A finger lever works the over-centre latch on a drum's door. Datum is its pivot axis; "behind" is toward the finger, "up" is away from the drum.

- Pivot: a 2 mm pin through a fixed knuckle, 5.6 mm wide and 2.05 mm in outer radius. The knuckle's stem stands 1 to 2 mm in front of the axis.
- A 3 mm cross pin, fixed in the lever, lies 4.4 mm behind and 0.1 mm below the axis. A spring loop pulls it forward with up to 34 N. The loop's arms leave 7.6 mm between them.
- Shut, the lever rests on a flat 2.4 mm below the axis, which starts 4.7 mm behind it.
- It opens by 151°.

About 3 N at the finger lifts it; allow 10 N for baked-on fat at 220 °C. Shut, it has 12 mm of headroom above the axis; open, nothing limits it. Make 30,000 a year.

The lever must straddle a knuckle and pass between two arms, so I make it a channel of 0.6 mm work-hardened 304, pressed in a progressive die. It is 7.2 mm wide outside and 6 mm inside, which leaves 0.2 mm on each side of both neighbours.

The walls carry the holes, 2.1 mm for the pivot and 3.1 mm for the cross pin. Each wall takes 17 N, at most 17 / (0.6 x 2) = 14 MPa of bearing pressure. Their lower edges lie 2.4 mm below the pivot and are the stop.

The web on top starts 0.8 mm behind the pivot. If it reached forward past the pivot, it would strike the knuckle's stem when fully open.

The finger tip is 4 mm long, rounded, and bent down by 20°. It overhangs the flat with about 4 mm beneath for a fingertip. Its neck is 4.8 mm wide: 10 N x 4.6 mm / 0.29 mm³ = 160 MPa. Soft 304 yields at about 205 MPa cold, which is 13 N, but at only about 140 MPa at 220 °C. A hot neck of soft strip would therefore start to bend at about 9 N, short of the 10 N allowed. So the strip is 304 cold-rolled to a yield strength of at least 350 MPa: about 240 MPa of that is left at 220 °C, enough for 15 N. It still takes the channel's bends, with their inner radius of one thickness, but springs back more, which the die must allow for.

The part in CadQuery (millimetres):

```python
"""Latch lever. A channel; the pivot is x, and the finger tip lies toward +y."""

from math import cos, radians, sin
import cadquery as cq

FITTING = 0.6  # sheet thickness; 304 cold-rolled to a yield strength of at least 350 MPa, for the neck
LATCH_CORNER = 0.8
PIVOT_HOLE = 2.1
LOOP_HOLE = 3.1
LEVER_W, LEVER_TOP, LEVER_NOSE, LEVER_WEB, LEVER_HEEL = 7.2, 4, 0.8, 8.3, 7.3
TIP_L, TIP_ROUND, TIP_ANGLE = 4, 3.4, 20  # a relief notch on each side of the finger tip
LEVER_EYE, LEVER_FLOOR, LEVER_THROW, LEVER_DROP = 2, 2.4, 4.4, 0.1  # metal before and under the pivot; the loop's pin behind and below it
TIP_RUN = FITTING / 2  # straight before and after the bend

bend_z, web_w = LEVER_TOP - 2 * FITTING, LEVER_W - 4 * FITTING
length, height = LEVER_EYE + LEVER_WEB, LEVER_TOP + LEVER_FLOOR

# channel, bent with an inner radius of one stock thickness
inside = (
    cq.Workplane("XY")
    .box(LEVER_W - 2 * FITTING, length, height - FITTING, centered=(True, False, False))
    .edges("|Y and >Z").fillet(FITTING)
)
channel = (
    cq.Workplane("XY")
    .box(LEVER_W, length, height, centered=(True, False, False))
    .edges("|Y and >Z").fillet(2 * FITTING)
    .cut(inside)
    .translate((0, -LEVER_EYE, -LEVER_FLOOR))
)

# side outline, with the pivot and loop holes
holes = (
    cq.Workplane("YZ")
    .circle(PIVOT_HOLE / 2)
    .moveTo(LEVER_THROW, -LEVER_DROP).circle(LOOP_HOLE / 2)
    .extrude(LEVER_W, both=True)
)
side = (
    cq.Workplane("YZ")
    .polyline([
        (-LEVER_EYE, -LEVER_FLOOR), (LEVER_HEEL, -LEVER_FLOOR), (LEVER_WEB, bend_z), (LEVER_WEB, LEVER_TOP),
        (LEVER_NOSE, LEVER_TOP), (LEVER_NOSE, LEVER_EYE), (-LEVER_EYE, LEVER_EYE),
    ])
    .close()
    .extrude(LEVER_W, both=True)
    .edges("|X").edges("<Y").fillet(LEVER_EYE - 0.1)
    .edges("|X").edges("<Z").edges(">Y").fillet(LATCH_CORNER)
    .cut(holes)
)

# bent neck between the web and the finger tip
across, drop = sin(radians(TIP_ANGLE)), 1 - cos(radians(TIP_ANGLE))
neck = (
    cq.Workplane("YZ")
    .moveTo(LEVER_WEB, LEVER_TOP)
    .hLine(TIP_RUN)
    .tangentArcPoint((2 * FITTING * across, -2 * FITTING * drop))
    .polarLine(TIP_RUN, -TIP_ANGLE)
    .polarLine(FITTING, -TIP_ANGLE - 90)
    .polarLine(TIP_RUN, 180 - TIP_ANGLE)
    .tangentArcPoint((-FITTING * across, FITTING * drop))
    .hLine(-TIP_RUN)
    .close()
    .extrude(web_w / 2, both=True)
)

# finger tip, from the middle of the neck's end
root_y = LEVER_WEB + TIP_RUN + 1.5 * FITTING * across + TIP_RUN * cos(radians(TIP_ANGLE))
root_z = LEVER_TOP - FITTING / 2 - 1.5 * FITTING * drop - TIP_RUN * across
tip = (
    cq.Workplane("XY")
    .box(LEVER_W, TIP_L, FITTING, centered=(True, False, True))
    .edges("|Z and >Y").fillet(TIP_ROUND)
    .edges("|Z and <Y").fillet(FITTING / 2)
    .rotate((0, 0, 0), (1, 0, 0), -TIP_ANGLE)
    .translate((0, root_y, root_z))
)

result = channel.intersect(side).union(neck).union(tip)
```
